Two temperature probes sit inside a -80 °C freezer chamber, and their four thin wires have to reach the machine space below. The wires are drawn in after the wall has been foamed, so they need a clear passage through the foam.

Take the hole in the chamber's left wall as datum, at the inner face. Its axis is horizontal. The second hole, in the cabinet's underside, has a vertical axis and lies 60 mm outward, 190 mm forward and 205 mm down, at the outer face. Both holes are 12.4 mm in 1 mm steel, and they must hold the passage in place while the foam rises.

A slit rubber bung, made for a 10 mm bore, closes each end and goes in 8 mm. The outer skin is 135 mm from the chamber's inner face. The room is at 32 °C. Quantity: 3,000 a year.

The passage joins the cold chamber to the warm machine space, so its material matters more than its strength. PVC tube, 12 mm outside and 10 mm inside, conducts only a few milliwatts. The same tube in copper would carry about 390 × 0.0000346 × 112 / 0.346 = 4.4 W into the chamber.

Each end stands through its skin and 1 mm beyond. With 0.2 mm of play a side in the 12.4 mm holes, the skins hold the tube while the foam is poured. The ends are straight, so the bungs seat squarely.

Between them the tube turns down and forward in one sloping run, 60 mm outward of the chamber's inner face. That leaves foam on both sides of it, 53 mm to the liner and 68 mm to the outer skin. The route takes only two bends, one of 90° and one of 53°. Their 30 mm radius lets the wires slide through. The tube is about 346 mm long.

The model, in build123d:

```python
"""Probe conduit.

The origin is the middle of the tube's chamber end, 1 mm into the chamber from the datum at the wall's inner face.
x points into the chamber, y to the back and z up.
"""

from math import cos, radians
from build123d import *

WIDTH, HEIGHT = 1030, 1980
DEPTH = 820
CLEARANCE, DECK_TOP = 75, 435
WALL = 135
SKIN = 1
SIDE, CAB_H, MID = WIDTH / 2, HEIGHT - DECK_TOP, (HEIGHT + DECK_TOP) / 2
ROOM_X, ROOM_Y, ROOM_H = SIDE - WALL, DEPTH - WALL, CAB_H - 2 * WALL
GAP = 20
DOOR_T = 105
FRONT = -GAP - DOOR_T
GUARD_Z = 640
CONSOLE_X = -290
CONSOLE_Z = 1267
TIERS = (208, 170, 178)
DECK_FRONT = -55
FLOOR_T = 3
FLOOR = CLEARANCE + FLOOR_T
COIL_X, COIL_Z, PLENUM = 275, 260, 130
PASSES = 8
PASS_PITCH = 36
COIL_Y = DECK_FRONT + PLENUM / 2
TUBE_END = COIL_X - 205
COLLARS = [PASS_PITCH * (PASSES / 2 - 0.25 - k) for k in range(PASSES)]
ROWS = [(COIL_Y + row * PASS_PITCH * cos(radians(30)), up) for row, up in ((1, 1), (0, -1), (-1, 1))]  # the middle row is turned over, which staggers it
PASS_AT = [(y, COIL_Z + up * z) for y, up in ROWS for z in COLLARS]  # the gas runs against the air
LARGE, MEDIUM, SMALL, CAPILLARY, CONDUIT = (9.5, 0.7, 20), (8, 0.7, 18), (6, 0.7, 18), (2.2, 0.6, 30), (12, 1, 30)  # d, wall, bend
COLD = (*LARGE[:2], 30)  # wider bends for the lagging
WIDE_CAPILLARY = (CAPILLARY[0], 0.5, CAPILLARY[2])  # stage one carries the heat of stage two's compressor as well
SOCKET = 10
FOOT_H = 30
COMPRESSORS, ACCUMULATORS, DRIERS = ((300, 310), (300, 640)), ((-30, 370, FOOT_H), (40, 750, FOOT_H)), ((-200, 60), (-370, 640))
SEPARATOR, EXCHANGER, TANK, RISER, LOOP_IN = (60, 490), (-180, 660), (-150, 300), (-300, 755), (-60, 60)
DRIER_TOP = 330
DRIER_L = 110
REDUCER_TOP = 310
REDUCER_L = 30
TEE_ARM, LIQUID_X, SPIRAL_W = 20, -130, 70
WRAP_FRONT, WRAP_Z, COIL_END = 120, [1680 - 140 * k for k in range(8)], 40
SUCTION, OIL_IN, DISCHARGE = (-50, 25, 262), (-50, -25, 262), (-150, 0, 122)
ACC_IN, ACC_OUT, ACC_SPARE = (-25, 0, 182), (25, 0, 182), (0, -25, 182)
SEP_IN, SEP_OUT, SEP_OIL, TANK_PORT = (-65, 0, 122), (-20, 0, 222), (20, 0, 222), (0, 0, 252)
BOIL_IN, BOIL_OUT, GAS_IN, LIQUID_OUT = (-50, -80, 182), (50, -80, 182), (50, 80, 182), (-50, 80, 182)
RIGHT, LEFT, BACK, FORE, UP, DOWN = (1, 0, 0), (-1, 0, 0), (0, 1, 0), (0, -1, 0), (0, 0, 1), (0, 0, -1)
CUT = Mode.SUBTRACT


def at(x, y, z, way=UP, across=None):
    """A place whose z points along way and whose x points along across."""
    return Plane((x, y, z), across or (BACK if way[0] else RIGHT), way).location


def port(vessel, mouth, way=UP):
    """Where a tube ends in a vessel's socket."""
    return tuple(Vector(0, 0, FLOOR) + Vector(vessel) + Vector(mouth) - Vector(way) * SOCKET)


def arch(start, end, top, *via):
    return [start, *[(*point[:2], top) for point in (start, *via, end)], end]


def conduit(first, second, depths):
    """Each end stands through a hole in a skin, which holds it while the foam rises."""
    return CONDUIT, [tuple((place * Pos(Z=-z)).position) for place, z in zip((first, first, second, second), (-SKIN, *depths, -SKIN))]


def wraps(size, *passes):
    """To and fro on the liner's three walls."""
    x, y = ROOM_X + SKIN + size[0] / 2, ROOM_Y + SKIN + size[0] / 2
    return [(*point, WRAP_Z[k]) for k in passes for point in [(x, WRAP_FRONT), (x, y), (-x, y), (-x, WRAP_FRONT)][::(-1) ** k]]


def raised(point, by):
    return (*point[:2], point[2] + by)


def spiral(drier, hand, turns):
    """Down from a drier and round a falling coil, which it leaves toward the back."""
    x, y = drier
    ring = [(x, y), (x + hand * SPIRAL_W, y), (x + hand * SPIRAL_W, y + SPIRAL_W), (x, y + SPIRAL_W)]
    return [(x, y, DRIER_TOP - DRIER_L + SOCKET), *[(*ring[k % 4], 175 - k) for k in range(4 * turns + 2)]]


BEZEL, PANEL, HOOD = [at(CONSOLE_X, FRONT, CONSOLE_Z + sum(TIERS[:k]) + h / 2, FORE) for k, h in enumerate(TIERS)]
TEE = at(*LOOP_IN, DRIER_TOP - TEE_ARM)
GROMMET_Y, GROMMET_Z, CABLE_X, CABLE_Y, PROBE_X = (120, -75), 1700, 465, 230, -440
GROMMETS = [*[at(SIDE, y, GROMMET_Z, RIGHT) for y in GROMMET_Y], PANEL * Pos(135, 10), at(CABLE_X, CABLE_Y, DECK_TOP, DOWN)]
PROBE_SEALS = [at(-ROOM_X, 330, GUARD_Z, RIGHT), at(PROBE_X, 140, DECK_TOP, DOWN)]
WRAP_TOP, UPPER, LOWER = MID + ROOM_H / 2 + SKIN + MEDIUM[0] / 2, wraps(LARGE, 0, 1, 2), wraps(LARGE, 5, 6, 7)[:-2]
TAIL, INLETS = port(ACCUMULATORS[1], ACC_IN), [port(spot, SUCTION) for spot in COMPRESSORS]
LOOP_X, LOOP_Y, LOOP_LOW, LOOP_HIGH = SIDE - 28, SKIN + LARGE[0] / 2, DECK_TOP + 28, HEIGHT - 28
TUBES = {
    # the evaporator: the bender takes 6 m, so it is four lengths whose ends slide into each other
    "Ceiling coil": (MEDIUM, [
        (*RISER, REDUCER_TOP - SOCKET), (*RISER, WRAP_TOP),
        *[(x, WRAP_FRONT + y, WRAP_TOP) for x, y in ((RISER[0], 0), (-50, 0), (-50, 480), (200, 480), (200, 0), (410, 0))],
        (410, WRAP_FRONT, WRAP_TOP - 42), (*UPPER[0][:2], WRAP_TOP - 76), raised(UPPER[0], COIL_END - SOCKET)]),
    "Wall coil": (LARGE, [raised(UPPER[0], COIL_END), *UPPER, raised(UPPER[-1], -COIL_END)]),
    "Middle coil": (MEDIUM, [raised(UPPER[-1], SOCKET - COIL_END), *wraps(MEDIUM, 3, 4), raised(LOWER[0], COIL_END - SOCKET)]),
    "Bottom coil": (LARGE, [raised(LOWER[0], COIL_END), *LOWER, (TAIL[0], *LOWER[-1][1:]), (*TAIL[:2], WRAP_Z[-1]), TAIL]),
    "Frame loop": (LARGE, [  # warm liquid keeps the gasket's seat dry
        (*LOOP_IN, DRIER_TOP - SOCKET), (*LOOP_IN, LOOP_LOW),
        *[(x, LOOP_Y, z) for x, z in ((LOOP_IN[0], LOOP_LOW), (LOOP_X, LOOP_LOW), (LOOP_X, LOOP_HIGH), (-LOOP_X, LOOP_HIGH), (-LOOP_X, LOOP_LOW), (DRIERS[0][0], LOOP_LOW))],
        (*DRIERS[0], LOOP_LOW), (*DRIERS[0], DRIER_TOP - SOCKET)]),
    "First discharge": (MEDIUM, [port(COMPRESSORS[0], DISCHARGE, LEFT), (15, COMPRESSORS[0][1], FLOOR + DISCHARGE[2]), (15, COMPRESSORS[0][1], PASS_AT[0][1]),
                                 (15, *PASS_AT[0]), (TUBE_END + SOCKET, *PASS_AT[0])]),
    "First liquid line": (MEDIUM, [(TUBE_END + SOCKET, *PASS_AT[-1]), (LIQUID_X, *PASS_AT[-1]), *[(x, y, TEE.position.Z) for x, y in (
        (LIQUID_X, PASS_AT[-1][0]), (LIQUID_X, LOOP_IN[1]), (LOOP_IN[0] - TEE_ARM + SOCKET, LOOP_IN[1]))]]),
    "First capillary": (WIDE_CAPILLARY, [*spiral(DRIERS[0], -1, 6), *arch((DRIERS[0][0] - SPIRAL_W, 500, 150), port(EXCHANGER, BOIL_IN), 305)]),
    "First return": (COLD, arch(port(EXCHANGER, BOIL_OUT), port(ACCUMULATORS[0], ACC_IN), 345)),
    # loops in the suction and oil lines take up the compressors' rocking
    "First suction": (COLD, arch(port(ACCUMULATORS[0], ACC_OUT), INLETS[0], 395, (90, ACCUMULATORS[0][1]), (90, 185), (170, 185), (170, INLETS[0][1]))),
    "Second discharge": (MEDIUM, [  # its loop before the rear vents is the desuperheater
        port(COMPRESSORS[1], DISCHARGE, LEFT), *[(x, y, FLOOR + DISCHARGE[2]) for x, y in ((120, COMPRESSORS[1][1]), (120, 795), (460, 795))],
        *[(x, y, 140) for x, y in ((460, 795), (120, 795), (120, 600), (-50, 600))],
        *[(-50, y, FLOOR + SEP_IN[2]) for y in (600, SEPARATOR[1])], port(SEPARATOR, SEP_IN, LEFT)]),
    "Second gas line": (LARGE, arch(port(SEPARATOR, SEP_OUT), port(EXCHANGER, GAS_IN), 365)),
    "Second liquid line": (COLD, arch(port(EXCHANGER, LIQUID_OUT), (*DRIERS[1], DRIER_TOP - SOCKET), 380)),
    "Second capillary": (CAPILLARY, [*spiral(DRIERS[1], 1, 6), (*RISER, 150), (*RISER, REDUCER_TOP - REDUCER_L + SOCKET)]),
    "Second suction": (COLD, arch(port(ACCUMULATORS[1], ACC_OUT), INLETS[1], 395, (430, ACCUMULATORS[1][1]), (430, 540), (330, 540), (330, INLETS[1][1]))),
    "Oil return": (SMALL, arch(port(SEPARATOR, SEP_OIL), port(COMPRESSORS[1], OIL_IN), 390, (SEPARATOR[0] + SEP_OIL[0], 430), (INLETS[1][0], 430))),
    "Tank line": (SMALL, arch(port(TANK, TANK_PORT), port(ACCUMULATORS[1], ACC_SPARE), 395)),
    "Cabinet conduit": conduit(GROMMETS[3], GROMMETS[0], (GROMMET_Z - DECK_TOP, SIDE - CABLE_X)),
    "Door conduit": conduit(*GROMMETS[1:3], (100, GROMMET_Y[1] - FRONT)),
    "Probe conduit": conduit(*PROBE_SEALS, (-ROOM_X - PROBE_X, 60)),
}


def bent_tube(size, points):
    d, wall, radius = size
    with BuildPart() as tube:
        with BuildLine() as path:
            FilletPolyline(*[Vector(p) - Vector(points[0]) for p in points], radius=radius)
        with BuildSketch(Plane((0, 0, 0), z_dir=Vector(points[1]) - Vector(points[0]))):
            Circle(d / 2)
            if wall:
                Circle(d / 2 - wall, mode=CUT)
        sweep(path=path.wire())
    return tube.part


result = bent_tube(*TUBES['Probe conduit'])
```
